Housing at the end of a drone's arm, with a motor below and electronics inside. Datum: where the rotor's axis crosses the arm's; x points outward, z up.

- Arm tube: carbon fibre, 25 mm h8 outside and 23 mm inside, ending at x = -42, with a 3.1 mm hole in its upper wall at x = -66. Leads come through it.
- Motor, against a face at z = -14: 21 mm spigot, four M4 on a 32 mm circle, lead bush of 7 mm at x = -25.5. The screw in the shaft's end turns with its 12 mm washer inside the spigot's hole, and stands up to z = -9.3.
- Speed controller: 32 x 63 mm board, its underside at z = -7, M2.5 screws at y = +-27. Hot transistors stand 2.5 mm below it at y = +-16. Their heat must get out.
- Lid on top: 71 mm across, four M2.5 on a 60 mm circle, with gasket.
- Lamp on the outward side: 22 wide, 27 high, on a flat seat at x = 28.5, centred at z = 1.8.
- Thrust to 75 N, torque to 1.6 N m; rain.
- 800 a year.

Heat decides the material: the controller sits in a closed box, so the box has to be its heat sink. I mill the pod in one piece from 6061 and have it anodised black, as bare aluminium would corrode against the carbon tube in rain. Board ledges stand at z = -7 and the recess between them goes down to -11, which leaves 1.5 mm under the transistors for soft thermal pads. The floor there is 3 mm thick and takes the motor's screws.

The drum is 71 mm outside like the lid, with a 67 mm room, so most of the wall is 2 mm. Four bosses inside take the lid's screws.

At the clamp's mouth, 80 mm from the rotor, thrust gives 75 x 0.08 = 6 N m. The tube is held over 38 mm. The first 25 are a sleeve only 1.7 mm thick, which closes easily with two M3 screws in a lug underneath. They take 0.4 N m, about a third of what M3 usually gets, because the tube's carbon wall is only 1 mm and more could crush it. A 3 mm hole on top takes a pin into the tube, which keeps the motor's angle if the clamp slips. A 19 mm passage leads the wires inside.

The part in build123d (millimetres):

```python
"""Pod."""

import math
from build123d import *

CORE = {2: 1.6, 2.5: 2.05, 3: 2.5, 4: 3.3}
CLEAR = {2: 2.4, 2.5: 2.9, 3: 3.4, 4: 4.5}
RUN_OUT = 2  # drilled past a blind thread
LEAD_IN = 0.4
SEAT_PLAY = 0.05
TUBE_D = 25
LUG_W, LUG_R, LUG_THREAD, SAW_D, SAW_W = 10, 3.3, 6.5, 40, 1
POD_D, POD_Z, POD_FLOOR, POD_ROOM_D, POD_ROOM_FLAT = 71, (-14, 17), -11, 67, 26.5
NECK_W, NECK_X, NECK_BLEND = 30, -55, 8
CLAMP_D, CLAMP_X, TUBE_SEAT, POD_PASSAGE, POD_PIN_X = 28.4, -80, -42, 19, -66
POD_LUG_Z, POD_LUG_END, POD_PINCH_X, POD_PINCH_Z, POD_SAW = -20.5, -64, (-75.5, -68.5), -17, (-68, -31.5)
LID_CIRCLE = 60
LENS = (22, 27)
LENS_R = 4
LENS_Z = 1.8
LENS_SEAT = 28.5
LIGHT_LEAD = 6
ESC_Z = -7
ESC_SCREW_Y = 27
ESC_LEDGE = 22
MOTOR_CIRCLE = 32
MOTOR_SPIGOT_D = 21
WIRE_HOLE_X = -25.5
WIRE_HOLE_D = 7
UP = (Align.CENTER, Align.CENTER, Align.MIN)
DOWN = (Align.CENTER, Align.CENTER, Align.MAX)


def sin(degrees):
    return math.sin(math.radians(degrees))


def cos(degrees):
    return math.cos(math.radians(degrees))


def ring(circle, count, start=0):
    """Evenly spaced places on a pitch circle."""
    return [(circle / 2 * cos(start + 360 * k / count), circle / 2 * sin(start + 360 * k / count)) for k in range(count)]


def both_sides(half):
    """A closed outline from its +x half."""
    return [*half, *[(-p[0], *p[1:]) for p in reversed(half)]]


def outline(points, plane=Plane.XY, radius=0, inset=0):
    """A polygon, drawn in by inset. A third number at a point is that corner's radius."""
    with BuildSketch(plane) as sketch:
        Polygon(*[p[:2] for p in points], align=None)
        if inset:
            offset(amount=-inset, kind=Kind.INTERSECTION)
        if radius:
            fillet(sketch.vertices(), radius)
        for p in points:
            if len(p) > 2:
                fillet(sketch.vertices().sort_by_distance((*p[:2], 0))[0], p[2])
    return sketch.sketch


def panel(plane, width, height, radius, spots=((0, 0),)):
    """Rounded rectangles on a plane."""
    with BuildSketch(plane) as sketch:
        with Locations(*spots):
            RectangleRounded(width, height, radius)
    return sketch.sketch


def slots(plane, spots, length, width, turn=0):
    with BuildSketch(plane) as sketch:
        with Locations(*spots):
            SlotOverall(length, width, rotation=turn)
    return sketch.sketch


def level(z):
    return Plane.XY.offset(z)


def flipped(spots):
    return [(x, -y) for x, y in spots]


def front(y):
    """A face that looks toward -y; its places are (x, z)."""
    return Plane.XZ.offset(-y)


def back(y):
    """A face that looks toward +y; its places are (x, -z)."""
    return Plane((0, y, 0), (1, 0, 0), (0, 1, 0))


def side(x):
    """A face that looks toward +x; its places are (y, z)."""
    return Plane.YZ.offset(x)


def far_side(x):
    """A face that looks toward -x; its places are (y, -z)."""
    return Plane((x, 0, 0), (0, 1, 0), (-1, 0, 0))


def holes(face, spots, diameter, depth):
    with Locations(face), Locations(*spots):
        Cylinder(diameter / 2, depth, align=DOWN, mode=Mode.SUBTRACT)


def tapped(face, spots, size, depth):
    """Blind threads, with the tap drill's run-out."""
    holes(face, spots, size, depth)
    holes(face, spots, CORE[size], depth + RUN_OUT)


def lead_in(face, spots, diameter):
    with Locations(face), Locations(*spots):
        Cone(diameter / 2, diameter / 2 + LEAD_IN, LEAD_IN, align=DOWN, mode=Mode.SUBTRACT)


def block(x, y, z, mode=Mode.ADD):
    """A box between two values on each axis."""
    with Locations((min(x), min(y), min(z))):
        Box(abs(x[1] - x[0]), abs(y[1] - y[0]), abs(z[1] - z[0]), align=Align.MIN, mode=mode)


def saw_cut(start, end):
    """The slit that a slitting saw leaves in the plane y = 0, its centre going from start to end (x, z)."""
    with BuildSketch(Plane.XZ) as sketch:
        SlotCenterPoint(((start[0] + end[0]) / 2, (start[1] + end[1]) / 2), end, SAW_D)
    return sketch.sketch


def inside_corners(sketch):
    """The corners of a sketch's outline that point inward."""
    face = sketch.faces()[0]
    around = lambda v: sum(face.is_inside((v.X + 0.1 * x, v.Y + 0.1 * y, 0)) for x, y in ring(2, 24, 4))
    return [v for v in face.outer_wire().vertices() if around(v) > 13]


def pinch_holes(spots, thread=LUG_THREAD):
    """M3 across a slit lug: spot face and clearance on the -y side, thread on the other."""
    holes(front(-LUG_W / 2 - 10), spots, 6, 10)
    holes(front(-LUG_W / 2), spots, CLEAR[3], LUG_W / 2)
    tapped(front(0), spots, 3, thread)
    with Locations(back(thread + RUN_OUT)), Locations(*flipped(spots)):
        Cone(CORE[3] / 2, 0, 0.3 * CORE[3], align=UP, mode=Mode.SUBTRACT)


def lugged(diameter, bottom, square=False):
    """A clamp's section, with its pinch lug underneath; square fills out the +y half."""
    with BuildSketch() as section:
        Circle(diameter / 2)
        if square:
            Rectangle(diameter, diameter, align=(Align.MIN, Align.CENTER))
        with Locations((0, bottom / 2)):
            RectangleRounded(LUG_W, -bottom, 0.6)
        fillet(inside_corners(section.sketch_local), LUG_R)
    return section.sketch


def pod_room():
    """The room for the speed controller, between four screw bosses and behind the light."""
    with BuildSketch() as room:
        Circle(POD_ROOM_D / 2)
        with Locations(*ring(LID_CIRCLE + 3, 4, 45)):
            Circle(5, mode=Mode.SUBTRACT)
        with Locations((POD_ROOM_FLAT + 10, 0)):
            Rectangle(20, POD_D, mode=Mode.SUBTRACT)
        offset(amount=-4.2)
        offset(amount=4.2)
    return room.sketch


low, high = POD_Z
with BuildPart() as pod:
    with BuildSketch(level(low)) as plan:
        Circle(POD_D / 2)
        with Locations((NECK_X / 2, 0)):
            Rectangle(-NECK_X, NECK_W)
        fillet(inside_corners(plan.sketch_local), NECK_BLEND)
    extrude(amount=high - low)
    extrude(side(CLAMP_X) * lugged(CLAMP_D, POD_LUG_Z), NECK_X - CLAMP_X)
    block((POD_LUG_END, 0), (-NECK_W, NECK_W), (low - 10, low), Mode.SUBTRACT)
    extrude(level(ESC_Z) * pod_room(), high - ESC_Z, mode=Mode.SUBTRACT)
    extrude(outline(both_sides([(16, -ESC_LEDGE), (25, -10), (25, 10), (16, ESC_LEDGE)]), level(POD_FLOOR), 4.2), ESC_Z - POD_FLOOR, mode=Mode.SUBTRACT)
    extrude(slots(level(POD_FLOOR), [(WIRE_HOLE_X + 2, 0)], 14, 10), ESC_Z - POD_FLOOR, mode=Mode.SUBTRACT)  # for the motor's leads
    holes(level(CLAMP_D / 2), [(POD_PIN_X, 0)], 3, CLAMP_D / 2)
    holes(far_side(CLAMP_X), [(0, 0)], TUBE_D + SEAT_PLAY, TUBE_SEAT - CLAMP_X)
    lead_in(far_side(CLAMP_X), [(0, 0)], TUBE_D + SEAT_PLAY)
    holes(far_side(TUBE_SEAT), [(0, 0)], POD_PASSAGE, -TUBE_SEAT - 22)
    floor = level(POD_FLOOR)
    holes(floor, [(0, 0)], MOTOR_SPIGOT_D, POD_FLOOR - low)
    holes(floor, ring(MOTOR_CIRCLE, 4, 45), CLEAR[4], POD_FLOOR - low)
    holes(floor, [(WIRE_HOLE_X, 0)], WIRE_HOLE_D + 0.4, POD_FLOOR - low)
    holes(level(ESC_Z), [(0, -ESC_SCREW_Y), (0, ESC_SCREW_Y)], 2.5, ESC_Z - low)
    tapped(level(high), ring(LID_CIRCLE, 4, 45), 2.5, 6.5)
    extrude(panel(side(LENS_SEAT), LENS[0] + 0.3, LENS[1] + 0.8, LENS_R + 0.15, [(0, LENS_Z)]), 10, mode=Mode.SUBTRACT)
    holes(side(LENS_SEAT), [(0, LENS_Z + LIGHT_LEAD)], 5, LENS_SEAT - POD_ROOM_FLAT)
    extrude(saw_cut((CLAMP_X - 10, POD_SAW[1]), POD_SAW), SAW_W / 2, both=True, mode=Mode.SUBTRACT)
    pinch_holes([(x, POD_PINCH_Z) for x in POD_PINCH_X])

result = pod.part
```
